The floor stand of a vacuum wafer robot needs a closing panel at its front and another at its back, 600 a year in all, for use in clean indoor rooms. Each covers the edges of the two side panels, whose outer faces are 640 mm apart, and closes the side from the floor to the stand's top surface, 731 mm up, while the levelling feet go on carrying the stand. Two upright pine battens, 40 wide, 24 thick and 580 long with square ends, hold it from inside; they are centred 260 mm to each side of the middle and 410 mm above the floor, and their inner faces must lie 21 mm behind the panel's inner face to meet the frame's posts.

The panel only has to close the stand and look clean, so it is 9 mm plywood, routed from its inner face and painted. It is 640 wide, to end flush with the side panels' outer faces. At 727 high it hangs 2 mm clear of the floor, so that the feet carry the stand, and ends 2 mm below the top surface.

Each batten is glued into a housing 3 mm deep, which brings its inner face to 24 − 3 = 21 mm. The housing is 40.2 wide, so it places the batten within 0.1 mm each side and the posts' screws find it. The cutter leaves corners of radius 7, so the housing is 594 long: between the rounds remain 580 mm for the batten's square ends. The housings are masked from paint, as glue needs bare wood. Behind them 6 mm of plywood remain, and no screw shows outside.

The model, in build123d:

```python
"""Long panel. Its inner face lies on the XZ plane, and z = 0 is its lower edge, 2 mm above the floor."""

from build123d import *

STAND, STAND_H, PANEL_T = 640, 729, 9
FRAME = STAND - 2 * PANEL_T
FLOOR_GAP = 2  # under the long panels, so that the feet carry the stand
BASE_Z, BASE_T = 86, 16
POST_Z = BASE_Z + BASE_T
POST_HOLE, POST_LEVELS = 30, (58, 308, 558)  # panel screws, from the corner and from the base
BATTEN_W = 40
BATTEN_T = 24
BATTEN_L = 580
BATTEN_IN = 3
POST_CORNER = FRAME / 2 + BATTEN_IN - BATTEN_T
BATTENS = [(side * (POST_CORNER - POST_HOLE), POST_Z + POST_LEVELS[1]) for side in (1, -1)]
width = STAND
bottom = FLOOR_GAP

with BuildPart() as part:
    Box(width, PANEL_T, STAND_H - bottom, align=(Align.CENTER, Align.MAX, Align.MIN))
    with BuildSketch(Plane.XZ):
        with Locations(*[(x, z - bottom) for x, z in BATTENS]):
            RectangleRounded(BATTEN_W + 0.2, BATTEN_L + 14, 7)
    extrude(amount=BATTEN_IN, mode=Mode.SUBTRACT)

result = part.part
```
